This is the side wall of a cast stove, clamped between front, back, base and hob. Datum: centre of the stove at floor level, y to the back; the right side is described.

- It fills y -115 to 115 and z 115 to 512. At both seams the neighbours' outer faces are at x 180.
- Front and back have rebates for it from x 170.5 to 176, 4 deep beyond the seams, to be sealed with cement.
- Locating ribs on base and hob reach about x 174.5, 5 high.
- It carries the edge of the grate support, at x 169 with its underside at z 200: 120 N.
- Firebricks with outer faces at x 161 and tops at z 386 must not lean outward.
- An M8 bolt stands at x 166, y 0 over the full height.
- The outside shows, and wants traditional relief.
- 5,000 a year, left and right alike.

One pattern can serve both sides if the wall is symmetrical front to back, so that the right one turned half round is the left. I sand cast it in grey iron, show face down, with the beaded panels in the mould, and paint it.

The plate is 6.5 thick and is chamfered at the seams down to x 180. Tongues 4.5 thick lap 3 into the rebates. That leaves 0.5 on each face and 1 at the end for cement, and no straight gap for air.

Inside are two levels of ribs, 13.5 deep. The lower one laps the grate support by 7. Even with 120 N at its tip, the stress at the root is about 1.3 MPa. The upper one ends 1 mm from the bricks and keeps them upright. Both levels are parted by 12 mm at the middle to let the bolt through.

The model, in CadQuery:

```python
"""Side. The right side; turned half round it is the left."""

import cadquery as cq

WALL = 6
ROOT = 2.5
BASE_Z = 115
EAVES_Z = 512
HALF_W, SEAM_Y = 180, 115  # the sides meet front and back at +-SEAM_Y
SIDE_IN, SIDE_OUT = 175.5, 182
TONGUE_T, TONGUE_LAP, RIB_X = 4.5, 3, 162
BEAD_W, BEAD_H, BEAD_EDGE = 9, 3, 3.8
SIDE_PANEL_Y, SIDE_ARCH_R, SIDE_PANELS_Z = 96, 232, (129, 196, 216, 477)
SUPPORT_Z = 200
BRICK_H = 180
BED_Z = SUPPORT_Z + WALL
BAFFLE_Z = BED_Z + BRICK_H
SIDES = (-1, 1)


def block(y, low, high):
    """A plain panel as deep as the beads: half width, bottom and top."""
    return (
        cq.Workplane("YZ", origin=(SIDE_IN + 1, 0, (low + high) / 2))
        .rect(2 * y, high - low)
        .extrude(SIDE_OUT + BEAD_H - SIDE_IN - 1)
    )


def panel(y, low, high, corner, grow):
    """A panel with round corners, its outline moved outward by grow."""
    return block(y + grow, low - grow, high + grow).edges("|X").fillet(corner + grow)


def arch(y, low, high, r, shoulder, foot, grow):
    """An arched panel: half width, bottom, crown, the arch's radius, and the radii of the upper and lower corners.

    Its outline is moved outward by grow.
    """
    disc = (
        cq.Workplane("YZ", origin=(SIDE_IN + 1, 0, high - r))
        .circle(r + grow)
        .extrude(SIDE_OUT + BEAD_H - SIDE_IN - 1)
    )
    return (
        block(y + grow, low - grow, high + grow + 1)
        .intersect(disc)
        .edges("|X").edges(">Z").fillet(shoulder + grow)
        .edges("|X").edges("<Z").fillet(foot + grow)
    )


a, b, c, d = SIDE_PANELS_Z

side = (
    cq.Workplane("XY", origin=(0, 0, BASE_Z))
    .polyline([
        (SIDE_IN, -SEAM_Y),
        (HALF_W, -SEAM_Y),
        (SIDE_OUT, 5 - SEAM_Y),
        (SIDE_OUT, SEAM_Y - 5),
        (HALF_W, SEAM_Y),
        (SIDE_IN, SEAM_Y),
    ])
    .close()
    .extrude(EAVES_Z - BASE_Z)
)

# beads that follow the outlines of the panels
outer, inner = (
    arch(SIDE_PANEL_Y, c, d, SIDE_ARCH_R, 26, 6, grow) for grow in (BEAD_W / 2, -BEAD_W / 2)
)
side = side.union(outer.cut(inner).faces(">X").edges().fillet(BEAD_EDGE))
outer, inner = (panel(SIDE_PANEL_Y, a, b, 6, grow) for grow in (BEAD_W / 2, -BEAD_W / 2))
side = side.union(outer.cut(inner).faces(">X").edges().fillet(BEAD_EDGE))

# tongues behind front and back
tongues = (
    cq.Workplane("YZ", origin=(SIDE_IN, 0, (BASE_Z + EAVES_Z) / 2))
    .pushPoints([(s * (SEAM_Y + (TONGUE_LAP - WALL) / 2), 0) for s in SIDES])
    .rect(WALL + TONGUE_LAP, EAVES_Z - BASE_Z)
    .extrude(-TONGUE_T)
)
side = side.union(tongues)

# ribs for the grate support and the bricks, parted for the tie bolt
for y in (-WALL, SEAM_Y - WALL):
    for z in (SUPPORT_Z, BAFFLE_Z - WALL):
        rib = (
            cq.Workplane("XZ", origin=(0, y, 0))
            .polyline([
                (SIDE_IN, z + 0.13),
                (RIB_X, z - 0.15),
                (RIB_X, z - WALL + 1),
                (SIDE_IN, z - WALL),
            ])
            .close()
            .extrude(SEAM_Y - 2 * WALL)
        )
        side = side.union(rib)

# the inside corners of tongues and ribs
side = side.edges(
    cq.selectors.BoxSelector(
        (SIDE_IN - 0.1, 1 - SEAM_Y, BASE_Z + 1),
        (SIDE_IN + 0.1, SEAM_Y - 1, EAVES_Z - 1),
    )
).fillet(ROOT)

result = side
```
